This is the first arm of a palletizing robot, from shoulder to elbow, 1,220 mm between parallel axes. Sideways positions are from its mid-plane, left positive. At the shoulder a reducer case of 360 mm seats at +18, facing left, with sixteen M12 on a 334 mm circle. A second drive's crank hub, 386 mm across, turns on the same axis between −98 and −134, and its arm leaves to the rear, where a curved link runs from it up to the forearm's tail. At the elbow a 156 mm wide forearm hub turns between two bearings of 100 mm outside diameter, 103 to 126 mm from the mid-plane on each side. Their covers sit at +136 and −178, each on four M6 on a 122 mm circle. The drive peaks at 17.5 kN m, and the swing drive can twist the arm with up to 12 kN m. Stop buffers, in pairs of M8 threads 100 mm apart, go on front and back. The turret that carries the arm has buffers of its own: two in front, which meet a nose on the arm, and one behind, which meets a lug on its right flank. To set the zero, a 10 mm gauge pin goes through the turret into the right flank, 227 mm from the shoulder axis. 500 a year.

Bending and twist together ask for a closed box, and the two ends are too involved to weld cheaply. I cast it in ductile iron, which has over twice the stiffness of aluminium.

Mid-length the box is 214 x 202 mm with walls of about 11 mm. Three ovals of 124 x 74 mm through front and back hold and vent the core. At an oval the section modulus, less the rounded corners and the draft, is about 347,000 mm³, so 17.5 kN m gives 50 MPa. Between the ovals, twist adds about 14 MPa of shear; beside them it is higher and wants a test.

The reducer seats on a 32 mm hub, deep enough for 20 mm of M12 thread. On the other side a 396 mm barrel clears the crank hub by 5 mm all round. It is cut away to the rear and below, where the crank leaves.

The fork opens to 172 mm, 8 mm clear of the forearm hub on each side. Both bearing seats are bored in line, with the ears held by cross holes. The outsides of the box, the barrel and the stop nose lean in by 1.2° to both sides of one parting plane. Straight, the barrel would scrape the sand over 120 mm as the pattern is drawn, and the nose over 86 mm. The lean leaves 11.5 mm of the barrel's 14 mm wall at its open end. Across a turret buffer of 48 mm it tilts the nose's face by 1 mm, which the buffer takes up. Raised pads take the buffers. The pads, the small bosses and the lug lie beside the parting plane and need loose pieces or cores. The barrel's inside is straight, with the edges of its opening; so is the recess round the reducer, and the fork's gap is shut in between its ears: cores must form all three.

The model, in FreeCAD:

```python
"""Lower arm."""

import math
import FreeCAD as App
import Part
from FreeCAD import Vector


class Eye:
    """A round end of an outline, by its centre. Other corners are (x, y) or (x, y, fillet radius)."""
    def __init__(self, x, y, r):
        self.x, self.y, self.r = x, y, r


class Seat:
    """A machined bore that begins start under the face, with a lead-in chamfer."""
    def __init__(self, at, d, depth, start=0, through=False, lead=0.8):
        self.at, self.d, self.depth = at, d, depth
        self.start, self.through, self.lead = start, through, lead


class Holes:
    """Drilled holes. kind: clear, blind, tap (blind), tap through, ream (blind) or ream through; fine: a pitch that isn't the coarse one.
    broken: how many of their ends, the mouth first, lie open to the hand and are countersunk."""
    def __init__(self, at, spots, d, depth, kind="clear", fine=0, broken=0):
        self.at, self.spots, self.d, self.depth = at, spots, d, depth
        self.kind, self.broken = kind, broken
        self.pitch = fine or PITCH[d]


def on(x, y, z, way):
    """The placement on a point that looks out along way."""
    normal = Vector(*{"+X": (1, 0, 0), "-X": (-1, 0, 0), "+Y": (0, 1, 0), "-Y": (0, -1, 0), "+Z": (0, 0, 1)}[way])
    x_dir = Vector(0, 1, 0) if normal.x else Vector(1, 0, 0)
    return App.Placement(Vector(x, y, z), App.Rotation(x_dir, normal.cross(x_dir), normal, "ZXY"))


def placed(shape, at):
    return shape.transformed(at.toMatrix())


def polar(r, angle):
    return r * math.cos(math.radians(angle)), r * math.sin(math.radians(angle))


def ring(r, count, first=0.0):
    return [polar(r, first + 360 * k / count) for k in range(count)]


def four(x, y):
    return [(x, y), (-x, y), (-x, -y), (x, -y)]


def flipped(spots):
    """The same spots, seen from the other side."""
    return [(x, -y) for x, y in spots]


LOWER = 1220
PITCH = {3: 0.5, 4: 0.7, 5: 0.8, 6: 1, 8: 1.25, 10: 1.5, 12: 1.75, 16: 2}
PORT_PITCH = 1  # M8x1, for the screw plugs DIN 906 that close the grease drains
TOP = on(0, 0, 0, "+Z")
RELIEF = 6  # the grease rooms cast into the faces that carry the reducers
EDGE_BREAK, HOLE_BREAK = 0.8, 0.5
BUFFER = (48, 20)
DOWEL = (10, 20)
TIGHT = 0.03
BIG_BEARING = (65, 100, 23)
CAP_SPOTS = ring(61, 4, 0)
ELBOW_HUB, ELBOW_RIGHT, ELBOW_LEFT, FORK_GAP = 78, -178, 136, 8
SHOULDER_H = 112
SHOULDER_CASE = 360
HOLDER_T = 45
SHOULDER_CASE_SPOTS = ring(167, 16)
SHOULDER_CASE_DOWEL = [polar(167, 11.25)]
J2_MASTER = [polar(227, 52)]
J2_MOTOR_Y = 175
ARM_FACE = J2_MOTOR_Y - HOLDER_T - SHOULDER_H
STOP_SPOTS = [(-50, 0), (50, 0)]
ARM_FRONT_X, ARM_REAR_X, ARM_Y, ARM_WALL, ARM_EDGE = 168, -46, -42, 11, 20
ARM_SIDE = [(ARM_FRONT_X, 40), (ARM_FRONT_X, 1000, 350), Eye(0, LOWER, 86), (-80, 980, 500), (ARM_REAR_X, 770, 500), (ARM_REAR_X, 380, 500), (-72, 40)]
ARM_FRONT = [(-142, 20), (22, 20), (22, 200, 200), (60, 350, 200), (60, 790, 100), (133, 905, 100), (133, 1320), (-142, 1320)]
ARM_ROOM, FORK_FLOOR, LEFT_BOSS, RIGHT_BOSS = (228, 1000), 1020, 142, 160
OVALS, OVAL = (333, 553, 773), (124, 74)
BARREL_R, BARREL_IN, BARREL_Y, CUP_R, CUP_Y, BARREL_OPEN = 212, 198, -162, 195, 88, (103, 322)
ARM_STOP = [(158, 117), (229, 158, 8), (174, 210, 60), (163, 270), (150, 270), (133, 160)]  # its root lies within the barrel's wall, so that the draft opens no gap there
ARM_LUG = [(-128, 232, 6), (-20, 256), (30, 256), (30, 312, 10), (-70, 308, 200), (-152, 272, 6)]
FRONT_STOP, REAR_STOP = on(ARM_FRONT_X + 2, 0, 932, "+X"), on(-72, 0, 885, "-X")
ARM_BOSSES = [on(ARM_FRONT_X + 5, -110, 865, "+X"), on(ARM_FRONT_X + 5, 68, 865, "+X"), on(ARM_REAR_X - 18, -105, 350, "-X")]


def outline(corners, grow=0.0):
    """A wire of straight lines and tangent arcs, anticlockwise through corners and round Eyes."""
    def tangent(a, b):
        run = b[0] - a[0]
        turn = math.atan2(run.y, run.x) - math.asin((b[1] - a[1]) / run.Length)
        return Vector(math.sin(turn), -math.cos(turn), 0)

    def normals(circles):
        return [tangent(a, b) for a, b in zip(circles, circles[1:] + circles[:1])]

    circles = [(Vector(c.x, c.y, 0), c.r) if isinstance(c, Eye) else (Vector(c[0], c[1], 0), 0) for c in corners]
    out = normals(circles)
    for k, corner in enumerate(corners):
        mitre = (out[k - 1] + out[k]) * (1 / (1 + out[k - 1].dot(out[k]) + 1e-12))
        if isinstance(corner, Eye):
            circles[k] = (circles[k][0], corner.r + grow)
        elif len(corner) == 3:
            r = math.copysign(corner[2], out[k - 1].cross(out[k]).z)
            circles[k] = (circles[k][0] - mitre * r, r + grow)
        else:
            circles[k] = (circles[k][0] + mitre * grow, 0)
    out = normals(circles)
    edges = []
    for k, (centre, r) in enumerate(circles):
        ahead, next_r = circles[(k + 1) % len(circles)]
        if r:
            middle = (out[k - 1] + out[k]).normalize()
            edges.append(Part.Arc(centre + out[k - 1] * r, centre + middle * r, centre + out[k] * r).toShape())
        edges.append(Part.LineSegment(centre + out[k] * r, ahead + out[k] * next_r).toShape())
    return Part.Wire(edges)


def block(corners, z0, z1, at=TOP, draft=0.0, grow=0.0):
    """An outline on at, from z0 to z1, that narrows toward z1 by the draft."""
    base = outline(corners, grow).translated(Vector(0, 0, z0))
    if draft:
        end = outline(corners, grow - abs(z1 - z0) * math.tan(math.radians(draft)))
        solid = Part.makeLoft([base, end.translated(Vector(0, 0, z1))], True, True)
    else:
        solid = Part.Face(base).extrude(Vector(0, 0, z1 - z0))
    return placed(solid, at)


def side(corners, y0, y1, grow=0.0):
    """An outline in (x, z), from y0 to y1."""
    return block(corners, -y1, -y0, on(0, 0, 0, "-Y"), grow=grow)


def front(corners, grow=0.0):
    """An outline in (y, z), right through."""
    return block(corners, -1500, 1500, on(0, 0, 0, "+X"), grow=grow)


def plan(corners, z0, z1):
    """An outline in (x, y), from z0 to z1."""
    return block(corners, z0, z1)


def drafted(corners, parting, reach, back, draft=1.2):
    """An outline in (x, z) that is widest at the parting and leans in to both sides."""
    at = on(0, parting, 0, "-Y")
    return block(corners, 0, reach, at, draft).fuse(block(corners, 0, -back, at, draft))


def flank_edges(part):
    """The edges round the two flanks of a link."""
    flanks = []
    for f in part.Faces:
        u0, u1, v0, v1 = f.ParameterRange
        if abs(f.normalAt((u0 + u1) / 2, (v0 + v1) / 2).y) > 0.5:
            flanks.append(f)
    edges = [e for f in flanks for e in f.Edges]
    return [e for e in edges if sum(e.isSame(other) for other in edges) == 1]


def turned(profile, at=TOP):
    """A profile of (radius, height), revolved about the normal of at."""
    face = Part.Face(outline(profile))
    face.rotate(Vector(0, 0, 0), Vector(1, 0, 0), 90)
    return placed(face.revolve(Vector(0, 0, 0), Vector(0, 0, 1), 360), at)


def rod(d, z0, z1, at, spots=((0, 0),)):
    """Cylinders along the normal of at."""
    return [placed(Part.makeCylinder(d / 2, z1 - z0, Vector(x, y, z0)), at) for x, y in spots]


def ear_boss(d, depth, at, spread=0.0):
    """A round boss under a machined face, wider by spread at its root, with the face's edge broken."""
    r = d / 2
    drop = EDGE_BREAK / (1 - spread / depth)
    return turned([(0, -depth), (r + spread, -depth), (r - EDGE_BREAK + drop, -drop), (r - EDGE_BREAK, 0), (0, 0)], at)


def oblong(w, h, r=0.0):
    return [(x, y, r) if r else (x, y) for x, y in four(w / 2, h / 2)]


BLIND = ("blind", "tap", "ream")


def drilled_depth(holes):
    """How deep the drill's full diameter goes in a blind hole."""
    return holes.depth + (3 * holes.pitch if holes.kind == "tap" else 2)


def drill_size(holes):
    return round(holes.d - holes.pitch, 2) if "tap" in holes.kind else holes.d - 0.2 * ("ream" in holes.kind)


def hole_shape(holes):
    r, pilot = holes.d / 2, drill_size(holes) / 2
    end = [(0, -holes.depth), (r, -holes.depth)]
    if holes.kind in BLIND:
        deep = drilled_depth(holes)
        end = [(0, -deep - 0.6 * pilot), *([(pilot, -deep), (pilot, -holes.depth), (r, -holes.depth)] if holes.kind == "tap" else [(r, -deep)])]
    mouth = [(r, 1)]
    if holes.broken:
        mouth = [(r, -HOLE_BREAK), (r + HOLE_BREAK + 1, 1)]
    if holes.broken == 2:
        end = [(0, -holes.depth - 1), (r + HOLE_BREAK + 1, -holes.depth - 1), (r, HOLE_BREAK - holes.depth)]
    return turned([*end, *mouth, (0, 1)])


def machine(part, features):
    """Cuts the seats and holes of a list of features."""
    for f in features:
        if isinstance(f, Seat):
            r, top = f.d / 2, -f.start
            mouth = [(r, top - f.lead), (r + f.lead, top), (r + f.lead, top + 0.5)]
            part = part.cut(turned([(0, -f.depth - f.through), (r, -f.depth - f.through), *mouth, (0, top + 0.5)], f.at))
        elif isinstance(f, Holes):
            shape = hole_shape(f)
            part = part.cut([placed(shape.translated(Vector(x, y, 0)), f.at) for x, y in f.spots])
    return part


def relief(r, at):
    """A cast hollow in a machined face."""
    return turned([(0, -RELIEF), (r, -RELIEF, 3), (r + 2, 32), (0, 32)], at)


def dowel_hole(at, spots):
    return Holes(at, spots, DOWEL[0], DOWEL[1] / 2 + 1, "ream")


def ports(at, spots, wall):
    """Tapped ways for plugs."""
    return Holes(at, spots, 8, wall, "tap through", fine=PORT_PITCH)


ARM_CUP, RIGHT_EAR, LEFT_EAR = on(0, CUP_Y, 0, "+Y"), on(0, ELBOW_RIGHT, LOWER, "-Y"), on(0, ELBOW_LEFT, LOWER, "+Y")
ARM_HUB, ARM_HUB_T, HUB_DRAINS = on(0, ARM_FACE, 0, "+Y"), 32, [(0, 120), (0, -120), (120, 0)]
ARM_CLAMPING = [ports(on(0, ARM_FACE - RELIEF, 0, "+Y"), HUB_DRAINS, ARM_HUB_T - RELIEF)]
EAR_SPOTS, EAR_IN = [(-15, 1075), (60, 1075)], ELBOW_HUB + FORK_GAP
EAR_CLAMPING = [Holes(on(0, ARM_FRONT[0][0], 0, "-Y"), EAR_SPOTS, 8, -ARM_FRONT[0][0] - EAR_IN, broken=2), Holes(on(0, ARM_FRONT[6][0], 0, "+Y"), flipped(EAR_SPOTS), 8, ARM_FRONT[6][0] - EAR_IN, broken=2)]
ARM_CUTS = [Seat(ARM_CUP, SHOULDER_CASE + 0.1, CUP_Y - ARM_FACE, CUP_Y - ARM_FACE - 12), Holes(ARM_HUB, SHOULDER_CASE_SPOTS, 12, 20, "tap"),
            Seat(LEFT_EAR, BIG_BEARING[1] - TIGHT, ELBOW_LEFT - ELBOW_RIGHT - 0.6, through=True), Holes(LEFT_EAR, CAP_SPOTS, 6, 14, "tap"),
            Seat(RIGHT_EAR, BIG_BEARING[1] - TIGHT, 2, through=True), Holes(RIGHT_EAR, CAP_SPOTS, 6, 14, "tap")]
ARM_DRILLED = [*[Holes(at, STOP_SPOTS, 8, 2 * ARM_WALL, "tap through") for at in (FRONT_STOP, REAR_STOP)],
               dowel_hole(ARM_HUB, [(-x, y) for x, y in SHOULDER_CASE_DOWEL]), dowel_hole(on(0, ARM_FRONT[0][0], 0, "-Y"), J2_MASTER)]


def lower_arm_core():
    """The hollow of the lower arm, with the three ovals through its front and back."""
    core = side(ARM_SIDE, -200, 200, -ARM_WALL - 1).common(front(ARM_FRONT, -ARM_WALL))
    core = core.makeFillet(8, flank_edges(core))
    core = core.common(plan(oblong(600, 600), *ARM_ROOM))
    for z in OVALS:
        core = core.fuse(block(oblong(OVAL[1], OVAL[0], OVAL[1] / 2 - 1), ARM_REAR_X - 60, ARM_FRONT_X + 50, on(0, ARM_Y, z, "+X")))
    return core.removeSplitter()


def lower_arm_skin():
    draft = 1.2  # barrel and stop nose lean in from the parting plane, as the box does
    lean = math.tan(math.radians(draft))
    inner = ARM_FACE - ARM_HUB_T
    barrel = turned([(0, BARREL_Y), (BARREL_R - lean * (ARM_Y - BARREL_Y), BARREL_Y, 5), (BARREL_R, ARM_Y), (BARREL_R - lean * (30 - ARM_Y), 30, 10), (CUP_R, 34, 5), (CUP_R - 2, CUP_Y, 4), (0, CUP_Y)], on(0, 0, 0, "+Y"))
    barrel = barrel.cut(side([(0, 0), *[polar(400, BARREL_OPEN[0] + k * (BARREL_OPEN[1] - BARREL_OPEN[0]) / 3) for k in range(4)]], BARREL_Y - 1, inner))
    barrel = barrel.cut(plan([(-BARREL_R - 1, ARM_Y), (-CUP_R - 2, ARM_Y), (lean * (CUP_Y - ARM_Y) - CUP_R - 2, CUP_Y), (-BARREL_R - 1, CUP_Y)], -200, 200))  # lets the curved link pass until the rear buffers hold

    stop = drafted(ARM_STOP, ARM_Y, ARM_Y + 128, 12 - ARM_Y, draft)
    stop = stop.makeFillet(4, flank_edges(stop))

    part = drafted(ARM_SIDE, ARM_Y, 190, 190).common(front(ARM_FRONT))
    part = part.makeFillet(ARM_EDGE, [e for e in flank_edges(part) if e.CenterOfMass.z > 60])
    part = part.fuse(barrel).fuse(stop)
    part = part.fuse(side(ARM_LUG, -166, -135))
    part = part.cut(rod(2 * BARREL_IN, BARREL_Y - 20, inner, on(0, 0, 0, "+Y")))
    part = part.cut(rod(SHOULDER_CASE + 6, ARM_FACE + 12 - CUP_Y, 1, ARM_CUP))
    part = part.cut(relief(144, ARM_HUB))
    part = part.fuse(ear_boss(RIGHT_BOSS, 46, RIGHT_EAR, 2))
    part = part.fuse(ear_boss(LEFT_BOSS, 14, LEFT_EAR))
    for at in (FRONT_STOP, REAR_STOP):
        part = part.fuse(rod(BUFFER[0] + 6, -14, 0, at, STOP_SPOTS))
    for at in ARM_BOSSES:
        part = part.fuse(turned([(0, -20), (13, -20), (11, 0, 3), (0, 1)], at))
    part = part.cut(front([(-EAR_IN, FORK_FLOOR, 20), (EAR_IN, FORK_FLOOR, 20), (EAR_IN, LOWER + 100), (-EAR_IN, LOWER + 100)]))
    return part.removeSplitter()


part = lower_arm_skin().cut(lower_arm_core())
part = machine(part, ARM_CLAMPING + EAR_CLAMPING + ARM_CUTS + ARM_DRILLED)

result = part.removeSplitter()
Part.show(result)
```
